Armour for a toy boxing robot's shoulders: one design to serve left and right, 200,000 a year in all.

Work from the shoulder pin: z along it with 0 at the arm's underside, x outward, y back, mm. The pad sits on a fixed cap with a flat top at z = 12.5. In plan the cap is 18.4 wide at the pin and runs out to x = 18.5. It has two holes, just over 3 mm across and 4.2 deep, at (0, ±5.6). At the back, between x = -4 and 4.9, a leg of the cap reaches out to y = 13.4; its top is at z = 9.8.

Under the cap the arm swings forward; on one side of the robot it starts nearly straight out, on the other 38 degrees ahead. Its top is at z = 6.8 up to 26 mm from the pin, and beyond that a ridge rises to z = 13. The pad must never touch it. Stay within x = -14 to 30.

It should look massive and hide the cap from above and at its outer end. Expect knocks from the other robot's fists.

Left and right can share a mould if the pad is symmetrical front to back, because half a turn about the pin then fits it to the other shoulder. I mould it in blue ABS, drawn along the pin, as a faceted shell with a 1.5 mm wall. It is about 37 mm long and 28 mm wide and rises to z = 31.

The lower edge follows what moves below. It drops to z = 7.4 at x = 19, so from the front and the back the pad hides the cap's outer end, and it still clears the arm by 0.6 mm. From there it climbs to z = 15 at x = 27, 2 mm above the arm's ridge. Towards the body it stays up near the cap's top, above the cap's leg.

Two places need more than that edge. Seen from outside along the arm, the cap's end would be bare, because the pad's end wall stops at z = 15. A wall across the inside at x = 20, 0.6 mm thick at its lower edge, reaches down to z = 7.4 and closes it. From above, panels 1 mm further in would let 1 mm of the cap's leg stick out, so on both long sides they come out to y = 13.4 over the leg.

Two 3 mm pegs reach 3 mm into the cap's holes and are cemented. They are long and thin inside the hollow shell, so gussets tie them to each other and to the roof. With draft, gussets 0.9 mm thick at their lower edge would grow to 1.2 mm at the roof, 80% of its wall, and the pegs grow to 3.4 mm, so both would leave sink marks on top. The gussets therefore start at 0.6 mm, which makes about 0.9 mm at the roof, and a dent 4 mm square in the roof over each peg takes in the peg's mark.

On its pegs alone the pad would stand on nothing, because they end 1.2 mm above the floors of their holes. Pressed home, it would sink 0.7 mm before its inner edge met the cap, and that would use up the 0.6 mm over the arm. A push of 20 N on the outer end, 27 mm from the pegs, would also bend the two of them with 540 N mm: about 96 MPa, where ABS yields near 40. So the two gussets that run along x reach down to z = 12.5, below the pad's own edge where that is higher, and go on to the wall at x = 20, which steadies their ends. They stand on the cap's top on both sides of the pegs, set the height and take the knocks. The same push can now only tip the pad over the cap's edge at x = 16, with 20 N x 11 mm = 220 N mm. The pegs, 16 mm behind that edge, hold it down with 14 N between them, which is 1 MPa in each.

CAD program (build123d, mm):

```python
"""Shoulder pad."""

import math
from functools import cache
from itertools import combinations
from build123d import *

WALL = 1.5
DRAFT = 1.0
FINE_DRAFT = 0.6
GROOVE_DEPTH = 0.45
CAP_Z = 12.5
PAD_PEG = 5.6
PAD_PEG_D = 3
PAD = [[(-8.5, 8, 13), (-10, 6, 22), (-2.5, 5, 31), (8, 5.5, 29.7), (17, 5, 26), (-6, 11, 13.5), (-6.5, 10.5, 21), (-1, 10.5, 26.5), (13, 10.5, 23), (19, 8, 14)],
       [(4, 10.8, 20), (13, 10.3, 22.5), (16.5, 4.8, 25.8), (27, 6, 15.5), (19, 12, 7.3), (12, 12.5, 9), (18, 11, 16), (5, 5, 27)]]
PAD_PANELS = [[(-5.3, 13.6, 14), (-5.2, 13.3, 19.5), (-0.5, 13, 25), (11.5, 13, 22.3), (12.5, 13.6, 14), (-0.9, 10.2, 26.4), (12.7, 10.2, 23), (-6.2, 10.3, 20.8)],
              [(6, 13.5, 18.5), (12.5, 13.4, 18), (18.5, 13.4, 14), (19, 14, 7.6), (11.5, 14.2, 9), (20.3, 10, 14.3), (14, 10.3, 19.5)]]
PAD_DENT = (-6.3, -3.6, 6.2, 7.6)
PEG_DENT = (-2, 2, PAD_PEG - 2, PAD_PEG + 2)  # takes in the peg's sink mark
GUSSET = 0.6  # thickness at the lower edge
END_WALL = (20, 7.4)  # x and lower edge of the wall that hides the cap's outer end
PAD_HEM = [(-14, 12.7), (6.5, 14.8), (11.5, 9), (19, 7.4), (28, 16), (28, 0), (-14, 0)]


def point(axis, at, t):
    """The point that lies at t along the axis and at the pair 'at' on the other two."""
    return {"x": (t, *at), "y": (at[0], t, at[1]), "z": (*at, t)}[axis]


def across(axis, p):
    return tuple(v for v, name in zip(p, "xyz") if name != axis)


def flipped(points, k=0):
    return [(*p[:k], -p[k], *p[k + 1:]) for p in points]


def both(points, k=0):
    """Half of an outline or of a set of corners, completed by its mirror image."""
    return [*points, *(p for p in flipped(points, k)[::-1] if p[k])]


def rectangle(x0, x1, y0, y1):
    return [(x0, y0), (x1, y0), (x1, y1), (x0, y1)]


def dot(a, b):
    return a[0] * b[0] + a[1] * b[1] + a[2] * b[2]


def cross(a, b):
    return a[1] * b[2] - a[2] * b[1], a[2] * b[0] - a[0] * b[2], a[0] * b[1] - a[1] * b[0]


def sewn(polygons):
    return Solid(Shell([Face(Wire.make_polygon(p)) for p in polygons])).fix()


@cache
def facet_planes(corners):
    """Normal and distance of each facet of the convex body that the corners span."""
    found = {}
    for a, b, c in combinations(corners, 3):
        n = cross([q - p for p, q in zip(a, b)], [q - p for p, q in zip(a, c)])
        if (size := math.hypot(*n)) > 1e-6:
            for n in ([v / size for v in n], [-v / size for v in n]):
                if all(dot(n, p) < dot(n, a) + 1e-7 for p in corners):
                    found[tuple(round(v, 5) + 0 for v in n)] = (n, dot(n, a))
    return list(found.values())


def polyhedron(planes):
    """The convex body behind all the planes."""
    polygons = []
    for n, d in planes:
        u = Plane((0, 0, 0), z_dir=n).x_dir
        u = (u.X, u.Y, u.Z)
        ring = [[d * c + 900 * (i * p + j * q) for c, p, q in zip(n, u, cross(n, u))] for i, j in rectangle(-1, 1, -1, 1)]
        for m, e in planes:
            if m is not n:
                past, kept = [dot(m, p) - e for p in ring], []
                for p, q, s, t in zip(ring, ring[1:] + ring[:1], past, past[1:] + past[:1]):
                    kept += [p] * (s <= 0) + ([[a + (b - a) * s / (s - t) for a, b in zip(p, q)]] if s * t < 0 else [])
                ring = kept
        ring = [tuple(p) for p, q in zip(ring, ring[1:] + ring[:1]) if math.dist(p, q) > 1e-6]
        polygons += [ring] * (len(ring) > 2)
    return sewn(polygons)


def crown(corners, axis, base, wall=0.0, draft=DRAFT):
    """A faceted dome through the corners that stands, with draft, on the plane at base. With wall: the room inside it, or if negative a coat on it."""
    k = "xyz".index(axis)
    way = math.copysign(1, sum(p[k] - base for p in corners))
    pull, lean = point(axis, (0, 0), way), math.radians(draft)
    planes = []
    for n, d in facet_planes(tuple({*corners, *(point(axis, across(axis, p), base) for p in corners)})):
        if dot(n, pull) > math.sin(lean):
            planes.append((n, d - wall))
        elif dot(n, pull) > -0.5:
            side = [v / math.hypot(*across(axis, n)) * (i != k) for i, v in enumerate(n)]
            n = [v * math.cos(lean) + p * math.sin(lean) for v, p in zip(side, pull)]
            if all(dot(n, m) < 1 - 1e-10 for m, _ in planes):
                planes.append((n, max(dot(side, p) for p in corners) * math.cos(lean) + way * base * math.sin(lean) - wall))
    return polyhedron([*planes, ([-v for v in pull], -way * base + (wall > 0))])


def inset(outline, by):
    turn = math.copysign(1, sum(p[0] * q[1] - p[1] * q[0] for p, q in zip(outline, outline[1:] + outline[:1])))
    normals = [(turn * (p[1] - q[1]) / math.dist(p, q), turn * (q[0] - p[0]) / math.dist(p, q)) for p, q in zip(outline, outline[1:] + outline[:1])]
    return [tuple(v + by * (a + b) / (1 + m[0] * n[0] + m[1] * n[1]) for v, a, b in zip(p, m, n)) for p, m, n in zip(outline, normals[-1:] + normals, normals)]


def prism(outline, axis, start, end, draft=FINE_DRAFT):
    """An outline extruded from start to end; it narrows by the draft, or widens if that is negative."""
    low = [point(axis, p, start) for p in outline]
    high = [point(axis, p, end) for p in inset(outline, abs(end - start) * math.tan(math.radians(draft)))]
    return sewn([low, high, *([low[i - 1], low[i], high[i], high[i - 1]] for i in range(len(low)))])


def post(at, axis, start, end, d, draft=FINE_DRAFT):
    """A round post, d across at start, which narrows by the draft."""
    base, length = Plane(point(axis, at, start), z_dir=point(axis, (0, 0), end - start)), abs(end - start)
    if not draft:
        return Solid.make_cylinder(d / 2, length, base)
    return Solid.make_cone(d / 2, d / 2 - length * math.tan(math.radians(draft)), length, base)


def union(solids):
    with BuildPart() as part:
        add(list(solids))
    return part.part


def shell(skin, room, inside=(), beyond=None):
    """The skin hollowed by the room, with the bosses and ribs 'inside' trimmed to it. They may stand out into 'beyond', past the parting."""
    with BuildPart() as hollow:
        add(room)
        if inside:
            add(list(inside), mode=Mode.SUBTRACT)
    with BuildPart() as part:
        add(skin)
        add(hollow.part, mode=Mode.SUBTRACT)
        if beyond:
            add([stub for s in inside if (stub := s & beyond)])
    return part.part


@cache
def pad_skin(wall=0.0):
    return union(crown(both(c, 1), "z", 5, wall) for c in PAD + PAD_PANELS)


pegs = [post((0, s * PAD_PEG), "z", CAP_Z - 3, 40, PAD_PEG_D, -FINE_DRAFT) for s in (1, -1)]
(end, low), half = END_WALL, GUSSET / 2
tie = prism(rectangle(-half, half, -14, 14), "z", CAP_Z + 2, 40, -FINE_DRAFT)
# The gussets along x stand on the cap's top and run into the end wall
feet = [prism(rectangle(-12, end, s * PAD_PEG - half, s * PAD_PEG + half), "z", CAP_Z, 40, -FINE_DRAFT) for s in (1, -1)]
end_wall = prism(rectangle(end - half, end + half, -14, 14), "z", low, 40, -FINE_DRAFT)
with BuildPart() as part:
    add(shell(pad_skin(), pad_skin(WALL), [tie]))
    add([prism(dent, "z", 20, 35, -DRAFT) - pad_skin(GROOVE_DEPTH) for r in (rectangle(*PAD_DENT), rectangle(*PEG_DENT)) for dent in (r, flipped(r, 1))], mode=Mode.SUBTRACT)
    add(prism(PAD_HEM, "y", -30, 30, 0), mode=Mode.SUBTRACT)
    # These reach below the pad's edge; they end halfway through the roof, so that the dents stay open
    add([s & pad_skin(WALL / 2) for s in (*pegs, *feet, end_wall)])

result = part.part
```
